On the side of a robot's forearm is a gear room with an open face. This part shuts it and places two motors on the wheel inside. Datum: the wheel's axis and the forearm's milled face, x along the arm, z up.

- Opening: x ±155, z −89 to 107 mm. The face round it reaches x ±234, z −128 to 184.
- Motors: centres at x ±99.7, z 46.5; 192 mm square flange, 180 mm pilot, four M12 on 215 mm at 45°; 46 kg each.
- Pinions: 70 mm over the tips, teeth 56 to 80 mm below the motors' face, 3 kN at peak.
- Wheel: teeth 27 to 49 mm below the forearm's face.

The face has no round recess to centre anything, yet the gears must keep their backlash after a repair. Grease must stay in and be renewable. Make 150 a year.

Without a round recess, screws alone would let the plate shift by their clearance and spoil the mesh. Two 12 mm dowels at x ±212, z 30 hold it. Their holes are reamed through plate and forearm together once the gears are lined up, and the two then stay a pair.

The plate is S235, 456 × 300 × 30 mm, cut out of 35 mm stock, then milled on both faces and at the rim, and bored to 180 H7 at the two pilots. Pilots milled with 0.2 mm of play would let a changed motor sit up to 0.1 mm off centre, which shifts the backlash by 0.07 mm either way. In H7 a motor's j6 spigot has 0.05 mm of play at most, and the shift stays under 0.02 mm. At 30 mm the pinion teeth lie 26 to 50 mm below it and cover the wheel's face with 1 mm to spare at each side. The pilots go through, so a motor comes out with its pinion, and 19 mm of plate stays between them.

Eight M12 screws stand round the edge, outside the motors. The motor screws have threads through the plate, and two M22 plug holes below the motors serve the grease. Flange sealant under the plate and under the motors, and threadlocker on the screws, keep it in at the joints. Through the pilots it also reaches the motors' shafts, so the motors must be ordered with shaft seals, or it creeps along the shafts and can get to the brakes.

The part in OpenSCAD (millimetres):

```openscad
// A3 motor plate: x along the arm, y up (the brief's z); z = 0 is the motors' face, and the forearm's face lies at z = -30.

$fn = 192;
eps = 0.01;

LEAD_IN = 1;
CLEARANCE_M12 = 13.5;  // ISO 273 medium
PLUG = 22;  // DIN 908 screw plugs, to fill and drain the gear rooms, which run in NLGI 00 grease

function polar(radius, angle, centre = [0, 0]) = centre + radius * [cos(angle), sin(angle)];

// A bolt circle; it straddles the +x axis.
function circle_of(diameter, count) = [for (k = [0 : count - 1]) polar(diameter / 2, (180 + k * 360) / count)];

MOTOR_PILOT = 180;  // bored to H7, so that a changed motor keeps the backlash
MOTOR_HOLES = circle_of(215, 4);
MODULE = 2.5;
PINION_TEETH = 26;
MAIN_TEETH = 62;
MAIN_CENTRES = MODULE * (PINION_TEETH + MAIN_TEETH) / 2;
PLATE = 30;  // motor plates
A3_PLATE = [[-228, -122], [228, 178]];  // opposite corners
A3_PLATE_RADIUS = 58;
A3_PLATE_SPOTS = [
    for (x = [-120, 120], z = [-106, 162]) [x, z],
    for (x = [-212, 212], z = [-40, 100]) [x, z]
];
A3_DOWELS = [[-212, 30], [212, 30]];
A3_MOTOR_ANGLES = [25, 155];
A3_MOTORS = [for (a = A3_MOTOR_ANGLES) polar(MAIN_CENTRES, a)];
A3_PLUGS = [[-60, -68], [60, -68]];

module plate_outline() {
    translate(A3_PLATE[0])
        offset(r = A3_PLATE_RADIUS)
            offset(delta = -A3_PLATE_RADIUS)
                square(A3_PLATE[1] - A3_PLATE[0]);
}

// A motor's bore, with its lead-in at the motors' face.
module motor_pilot() {
    r = MOTOR_PILOT / 2;
    rotate_extrude()
        polygon([
            [0, -PLATE - 0.5],
            [r, -PLATE - 0.5],
            [r, -LEAD_IN],
            [r + LEAD_IN + eps, eps],
            [0, eps]
        ]);
}

// Through holes of one diameter.
module drill(spots, d) {
    for (spot = spots)
        translate([spot[0], spot[1], -PLATE - eps])
            cylinder(d = d, h = PLATE + 2 * eps);
}

module motor_plate() {
    difference() {
        translate([0, 0, -PLATE])
            linear_extrude(PLATE)
                plate_outline();

        for (motor = A3_MOTORS)
            translate(motor)
                motor_pilot();

        drill(A3_PLATE_SPOTS, CLEARANCE_M12);
        drill([for (motor = A3_MOTORS, hole = MOTOR_HOLES) motor + hole], 12);  // threaded
        drill(A3_PLUGS, PLUG);  // threaded
        drill(A3_DOWELS, 12);  // reamed
    }
}

motor_plate();
```
